- Keeps walls away from one propeller of a 307 g drone that drifts in at 0.5 m/s (0.038 J). The blade must not be touched.
- Datum: rotor axis, z = 0 on the pod's top, x outwards.
- Propeller: 133 mm across; tips between z = 18 and 21; no part of a blade below z = 14.
- Tower on the axis: 6.2 mm across at z = 0, tapering slightly upwards.
- Pod's top: 2.15 mm holes 8 mm from the axis at ±52°; a 2.2 mm hole at (8, 0) over a boss with a 1.35 mm pilot, 8 mm deep, starting at z = −1.
- Motor cap stands from x = −5.1 inwards, to z = 9.
- Limits: 79 mm from the axis, z = 25.
- Neighbouring rotors cover the inboard side, so only the outward side meets walls.
- Must come off with a small screwdriver.
- 300,000 a year, flown in dry weather up to 30 °C.

The guard must give way without reaching the blade or cracking, so it is moulded in PP. Its rim spans 130° on the outward side, with struts and rim about 7.5 mm outside the blade tips. A taller pad over the middle 23° is the first to meet a wall that lies square to the arm, at 78.5 mm radius and up to z = 25.

Three spokes run under the blades at 0° and ±52° and turn up into struts. The side spokes are T sections, 5.8 mm deep at the hub and 4.6 mm at the knee, and their struts are open channels: stiff for their mass and free of thick plastic. The middle spoke is narrower and shallower. Gussets spread the load where struts meet rim.

At the hub a ring fits round the tower, two pegs stop rotation, and one 1.7 mm screw sits in a cup. A collar 6.5 mm high ties the spoke roots together.

The gap is sized by the knock. By estimate, a strut only 5 mm from the blade would reach it at about 12 N on the pad. That absorbs ½ × 12 N × 5 mm = 0.030 J, short of the 0.038 J at 0.5 m/s: the blade would be touched from about 0.44 m/s. So knees, struts, rim and pad stand 2.5 mm further out, which puts the pad within the 79 mm limit. With a gap of 7.5 mm, and a tenth off the stiffness for the longer spokes, the strut reaches the blade at about 16 N. That absorbs ½ × 16 N × 7.5 mm = 0.06 J, enough up to about 0.6 m/s. This needs a test.

The model, in CadQuery:

```python
"""Guard. Origin on the rotor axis, at the face that lies on the pod."""

import math
import cadquery as cq

DRAFT = 1.0
CLEAR_D = 1.9
WELL_D = 3.7
PEG_D = 2
TOWER_HOLE_D = 6.45
RIM_R, RIM_W, RIM_Z, RIM_H, RIM_ARC = 75.7, 2.4, 19.3, 4.3, 130
BUMPER_R, BUMPER_W, BUMPER_BELOW, BUMPER_ABOVE, BUMPER_ARC, BUMPER_RAMP = 77.1, 2.8, 1.5, 5.7, 23, 2
SPOKE_ANGLE, SPOKE_H, KNEE_H = 52, 5.8, 4.6  # depth at the hub and at the knee
FLANGE_T, SPOKE_RIB = 1.3, (3, 1.2)  # a side spoke is a T, with its rib underneath: width at the hub and at the knee
STRUT_OUTSIDE = [(68.9, 0), (74.5, 9), (RIM_R + RIM_W / 2 - 0.1, RIM_Z)]  # from the knee to the rim
STRUT_INSIDE = [(67.3, KNEE_H), (72.2, 10.8), (RIM_R - RIM_W / 2 - 0.2, RIM_Z)]  # about 7.5 outside the blade tips: room to give way
STRUT_WEB, STRUT_GROOVE_W = 1.5, 1.7  # the side struts are channels, open to the outside
SIDE_SPOKE, MIDDLE_SPOKE = (7, 4.6), (3.6, 2.6)  # width at the hub and at the knee
MIDDLE_LIFT, GUSSET_R = 1.2, 2.5  # the middle spoke is shallower; the struts blend into the rim
GUARD_HUB_R, GUARD_HUB_T, GUARD_COLLAR_T, GUARD_RING_D, GUARD_RING_H, GUARD_FIX_R = 12, 2.4, 1.6, 9.4, 6.5, 8


def tan(degrees):
    return math.tan(math.radians(degrees))


def polar(r, degrees):
    return r * math.cos(math.radians(degrees)), r * math.sin(math.radians(degrees))


def post(d, z0, z1, at=(0, 0), draft=DRAFT):
    """A drafted boss or core pin, d across at its free end z1, growing towards its root z0."""
    high = abs(z1 - z0)
    root, up = cq.Vector(*at, z0), cq.Vector(0, 0, 1 if z1 > z0 else -1)
    if not draft:
        return cq.Solid.makeCylinder(d / 2, high, root, up)
    return cq.Solid.makeCone(d / 2 + high * tan(draft), d / 2, high, root, up)


def block(x0, x1, y0, y1, z0, z1, draft=DRAFT):
    """A drafted block; the sizes hold at its root z0."""
    return (
        cq.Workplane("XY", origin=((x0 + x1) / 2, (y0 + y1) / 2, z0))
        .rect(x1 - x0, y1 - y0)
        .extrude(z1 - z0, taper=draft)
    )


KNEE_R = STRUT_INSIDE[0][0]


def strip(half, draft):
    """A wall as high as the guard, that widens upward by the draft; half: radius and half width at the spokes' top, along +x."""
    wide, narrow = (RIM_Z + RIM_H, -2) if draft > 0 else (-2, RIM_Z + RIM_H)
    more = (wide - SPOKE_H) * tan(draft)
    outline = [(x, -y - more, wide) for x, y in half] + [(x, y + more, wide) for x, y in half[::-1]]
    plan = cq.Face.makeFromWires(cq.Wire.makePolygon([cq.Vector(*p) for p in outline], close=True))
    left, right = (
        cq.Solid.extrudeLinear(plan, cq.Vector(0, s * (wide - narrow) * tan(draft), narrow - wide))
        for s in (1, -1)
    )
    return cq.Workplane(obj=left).intersect(cq.Workplane(obj=right))


def under_flange():
    """The room under a spoke's flange, on both sides of its rib."""
    r0, r1 = GUARD_HUB_R + 1, KNEE_R - 2
    return (
        cq.Workplane("XZ")
        .polyline([(r0, -1), (r1 + 1, -1), (r1, KNEE_H - FLANGE_T), (r0 + 1, SPOKE_H - FLANGE_T)])
        .close()
        .extrude(SIDE_SPOKE[0], both=True)
        .cut(strip([(GUARD_HUB_R, SPOKE_RIB[0] / 2), (KNEE_R, SPOKE_RIB[1] / 2)], 0.6))
    )


def strut_groove():
    """The hollow of a side strut's channel: it follows the strut's inside, and runs out under the rim."""
    (r0, z0), (r1, z1), (r2, z2) = STRUT_INSIDE
    floor = [(r0 + STRUT_WEB / 2, z0 - STRUT_WEB), (r1 + STRUT_WEB, z1 - STRUT_WEB / 2), (r2 + STRUT_WEB, z2 - 2)]
    return (
        cq.Workplane("XZ")
        .moveTo(*floor[0])
        .threePointArc(floor[1], floor[2])
        .lineTo(r2 + 4, z2 - 1)
        .lineTo(r2 + 4, -1)
        .lineTo(r0, -1)
        .close()
        .extrude(STRUT_GROOVE_W, both=True)
        .intersect(strip([(r0 - 1, STRUT_GROOVE_W / 2), (r2 + 5, STRUT_GROOVE_W / 2)], -0.6))
    )


def spoke(widths):
    """A spoke and its strut along +x, from the hub's collar to the two gussets under the rim."""
    root, knee = (w / 2 for w in widths)
    collar = GUARD_HUB_R - GUARD_COLLAR_T + 0.3
    body = (
        cq.Workplane("XZ")
        .moveTo(*STRUT_OUTSIDE[0])
        .threePointArc(STRUT_OUTSIDE[1], STRUT_OUTSIDE[2])
        .lineTo(RIM_R - RIM_W / 4, RIM_Z + 2)
        .lineTo(*STRUT_INSIDE[2])
        .threePointArc(STRUT_INSIDE[1], STRUT_INSIDE[0])
        .lineTo(collar, SPOKE_H)
        .lineTo(collar, 0)
        .close()
        .extrude(widths[0], both=True)
        .intersect(strip([(collar - 1, root), (KNEE_R + 3, knee), (RIM_R + RIM_W, knee)], 0.6))
    )
    rounds = (
        cq.Workplane("YZ", origin=(RIM_R - 0.25, 0, 0))
        .pushPoints([(s * (knee + GUSSET_R + 0.05), RIM_Z - GUSSET_R - 0.05) for s in (1, -1)])
        .circle(GUSSET_R)
        .extrude(RIM_W / 3, both=True)
    )
    gussets = (
        cq.Workplane("YZ", origin=(RIM_R - 0.25, 0, 0))
        .center(0, RIM_Z + 0.2 - (GUSSET_R + 0.2) / 2)
        .rect(2 * (knee + GUSSET_R), GUSSET_R + 0.2)
        .extrude(RIM_W / 3, both=True)
        .cut(rounds)
    )
    return body.union(gussets)


def arc_band(r, arc, levels, ramp=0):
    """A band round the rotor with round ends; levels: height and width. The last level is shorter by ramp degrees at each end."""
    rims = []
    for z, w in levels:
        end = arc / 2 - (ramp if z == levels[-1][0] else 0)
        inner, outer = r - w / 2, r + w / 2
        (x, y), (dx, dy) = polar(r, end), polar(w / 2, end + 90)
        rims.append(
            cq.Workplane("XY", origin=(0, 0, z))
            .moveTo(*polar(outer, -end))
            .threePointArc((outer, 0), polar(outer, end))
            .threePointArc((x + dx, y + dy), polar(inner, end))
            .threePointArc((inner, 0), polar(inner, -end))
            .threePointArc((x + dx, -y - dy), polar(outer, -end))
            .close()
            .val()
        )
    return cq.Workplane(obj=cq.Solid.makeLoft(rims, True))


def turned(body, degrees):
    return body.rotate((0, 0, 0), (0, 0, 1), degrees)


side = spoke(SIDE_SPOKE).cut(under_flange()).cut(strut_groove())
lift = (
    cq.Workplane("XZ")
    .polyline([(GUARD_HUB_R + 1, 0), (RIM_R, 0), (RIM_R, MIDDLE_LIFT), (2 * GUARD_HUB_R, MIDDLE_LIFT)])
    .close()
    .extrude(MIDDLE_SPOKE[0], both=True)
)
guard = spoke(MIDDLE_SPOKE).cut(lift)
for s in (1, -1):
    guard = guard.union(turned(side, s * SPOKE_ANGLE))
guard = guard.union(
    arc_band(RIM_R, RIM_ARC, [(RIM_Z, RIM_W), (RIM_Z + RIM_H - 0.7, RIM_W - 0.2), (RIM_Z + RIM_H, RIM_W - 1.3)])
).union(
    arc_band(BUMPER_R, BUMPER_ARC, [(RIM_Z - BUMPER_BELOW, BUMPER_W - 1), (RIM_Z, BUMPER_W), (RIM_Z + BUMPER_ABOVE, BUMPER_W - 1)], BUMPER_RAMP)
)

# hub: a fan between the spokes, a collar round its edge, the ring round the tower, a cup for the screw, three ribs and two pegs
hub_arc = 2 * (SPOKE_ANGLE + 20)
r = GUARD_HUB_R - GUARD_COLLAR_T / 2
fan = (
    cq.Workplane("XY")
    .moveTo(*polar(r, hub_arc / 2))
    .threePointArc((r, 0), polar(r, -hub_arc / 2))
    .lineTo(0, 0)
    .close()
    .extrude(GUARD_HUB_T)
)
guard = (
    guard.union(fan)
    .union(arc_band(r, hub_arc, [(0, GUARD_COLLAR_T), (GUARD_RING_H, GUARD_COLLAR_T - 0.3)]))
    .union(post(GUARD_RING_D, 0, GUARD_RING_H))
    .union(post(WELL_D + 2.6, 0, GUARD_RING_H - 0.3, (GUARD_FIX_R, 0)))
    .union(block(0, r, -2.2, 2.2, 0, SPOKE_H))
)
for s in (1, -1):
    guard = guard.union(turned(block(0, r, -1, 1, 0, SPOKE_H), s * SPOKE_ANGLE))
    guard = guard.union(post(PEG_D - 0.15, 0, -2.5, polar(GUARD_FIX_R, s * SPOKE_ANGLE), 1.5))
guard = (
    guard.cut(post(TOWER_HOLE_D, GUARD_RING_H, 0, draft=0.6))
    .cut(post(WELL_D, GUARD_RING_H, GUARD_HUB_T, (GUARD_FIX_R, 0)))
    .cut(post(CLEAR_D, 0, GUARD_HUB_T, (GUARD_FIX_R, 0), 0))
)

result = guard
```
